Cover for the encoder at the back of a welding gun's actuator, exposed to spatter, cooling water and knocks. It also carries the encoder's socket. 120 a year.

Datum: the housing's rear face, z rearward, on the actuator's axis.
- Housing: M4 threads, 11 deep, at (±27, ±45).
- Encoder plate: 91.9 across, from z = 0 to 6, with an O-ring in its rim that seals against a 92 mm bore. The heads of its four M3 screws reach 85.5 across, up to z = 9.
- Encoder: 48 across, up to z = 28. Its plug reaches z = 35. The lead leaves the plug sideways, toward -y at z = 32, and winds round the turning shaft to the socket. The shaft's end reaches z = 36.
- Socket: faces +y, centred at z = 24. Flange 38 square, four M3 screws on a 29.4 mm square, body 31.7 across, reaching 16 mm inward from the flange. It needs a flat seat.

At 120 a year a mould would not pay, so the cap is milled from 6061-T6 and tumbled. It is a 100 mm round cup, 47 mm long. The mouth is bored to 92 mm for 6.5 mm, for plate and O-ring. Behind that the room is 87 mm wide, which clears the plate's screw heads, and ends at z = 43, which leaves 7 mm above the shaft's end, under a 4 mm roof.

The socket's seat is a flat pad at y = 51, so its body ends at y = 35, 11 mm clear of the encoder. The pad is wide enough to take two of the M4 screws in counterbores. The other two pass through small lobes on the far side. All four heads sit at z = 32, so one M4 × 40 screw suits them all, with 8 mm in the thread.

The model, in CadQuery:

```python
"""Encoder cap. z runs rearward, and the housing's rear face, the brief's z = 0, lies at z = 185 here."""

import math
import cadquery as cq

LEAD_IN = 0.5  # chamfer at the mouth of every seat
G_EIGHTH, G_QUARTER, R_THREE_EIGHTHS = 9.728, 13.157, 16.662  # ISO 228 and ISO 7 pipe threads
PITCH = {3: 0.5, 4: 0.7, 5: 0.8, 6: 1, 8: 1.25, 10: 1.5, G_EIGHTH: 0.907, G_QUARTER: 1.337, R_THREE_EIGHTHS: 1.337}
TAP_DRILL = {3: 2.5, 4: 3.3, 5: 4.2, 6: 5, 8: 6.8, 10: 8.5, G_EIGHTH: 8.8, G_QUARTER: 11.8, R_THREE_EIGHTHS: 15.25}
CLEARANCE = {3: 3.4, 4: 4.5, 5: 5.5, 6: 6.6, 8: 9, 10: 11}
COUNTERBORE = {4: 8, 5: 9.5, 6: 11, 8: 15, 10: 18}
DRILL_POINT = 140
CAP_AT = 185
CAP_END = 232
CAP_SCREWS = (27, 45)
CAP_D, CAP_BORE, CAP_ROOM, CAP_ROOF, LOBE_R, LOBE_H = 100, 92, 87, 4, 6, 32
ENCODER_PLATE_T = 6
SIGNAL_SOCKET = dict(flange=38, pitch=29.4, shell=31.7, hole=32.5)  # MS3402 shell 20
SIGNAL_Y = CAP_SCREWS[1] + LOBE_R
SIGNAL_Z = 209


def four(a, b):
    return [(a, b), (-a, b), (-a, -b), (a, -b)]


def tapped(d, depth):
    """Cutter for a blind tapped hole, its mouth at the origin and looking along y."""
    thread, drill = d / 2, TAP_DRILL[d] / 2
    drilled = depth + 3 * PITCH[d]
    tip = drilled + drill / math.tan(math.radians(DRILL_POINT / 2))
    return (
        cq.Workplane("XY")
        .polyline([(0, 0), (thread, 0), (thread, -depth), (drill, -depth), (drill, -drilled), (0, -tip)])
        .close()
        .revolve(360, (0, 0), (0, 1))
    )


def socket_screws(socket):
    return four(socket["pitch"] / 2, socket["pitch"] / 2)


CAP_SCREW_SEAT = CAP_AT + LOBE_H

base = cq.Workplane("XY", origin=(0, 0, CAP_AT))
lobes = base.pushPoints(four(*CAP_SCREWS)[2:]).circle(LOBE_R).extrude(CAP_END - CAP_AT)
pad = (  # the socket's pad
    base.moveTo(0, CAP_SCREWS[1])
    .slot2D(2 * CAP_SCREWS[0] + 2 * LOBE_R, 2 * LOBE_R)
    .extrude(CAP_END - CAP_AT)
)
cap = (
    base.circle(CAP_D / 2)
    .extrude(CAP_END - CAP_AT)
    .union(lobes)
    .union(pad)
    .edges("|Z")
    .filter(lambda e: abs(math.hypot(e.Center().x, e.Center().y) - CAP_D / 2) < 1e-3 and abs(e.Center().y) > 1)
    .fillet(7.5)
)

# the two lobes on the -y side stop short of the crown
crown = cq.Workplane("XY", origin=(0, 0, CAP_SCREW_SEAT))
above_lobes = (
    crown.moveTo(0, -CAP_D / 2)
    .rect(2 * CAP_D, CAP_D)
    .extrude(CAP_END)
    .cut(crown.circle(CAP_D / 2).extrude(CAP_END))
)
cap = cap.cut(above_lobes)

# encoder seat and the room behind it
seat_end = CAP_AT + ENCODER_PLATE_T + 0.5
room = (
    cq.Workplane("XZ")
    .polyline(
        [
            (0, CAP_AT),
            (CAP_BORE / 2 + LEAD_IN, CAP_AT),
            (CAP_BORE / 2, CAP_AT + LEAD_IN),
            (CAP_BORE / 2, seat_end),
            (CAP_ROOM / 2, seat_end),
            (CAP_ROOM / 2, CAP_END - CAP_ROOF),
            (0, CAP_END - CAP_ROOF),
        ]
    )
    .close()
    .revolve(360, (0, 0), (0, 1))
)
cap = cap.cut(room)

# clearance holes, counterbored for cap screws
cap = (
    cap.copyWorkplane(cq.Workplane("XY", origin=(0, 0, CAP_END)))
    .pushPoints(four(*CAP_SCREWS))
    .cboreHole(CLEARANCE[4], COUNTERBORE[4], CAP_END - CAP_SCREW_SEAT)
)

# signal socket
opening = (
    cq.Workplane("XZ", origin=(0, SIGNAL_Y, SIGNAL_Z))
    .circle(SIGNAL_SOCKET["hole"] / 2)
    .extrude(SIGNAL_Y)
)
cap = cap.cut(opening)
for x, z in socket_screws(SIGNAL_SOCKET):
    cap = cap.cut(tapped(3, 6).translate((x, SIGNAL_Y, SIGNAL_Z + z)))

result = cap
```
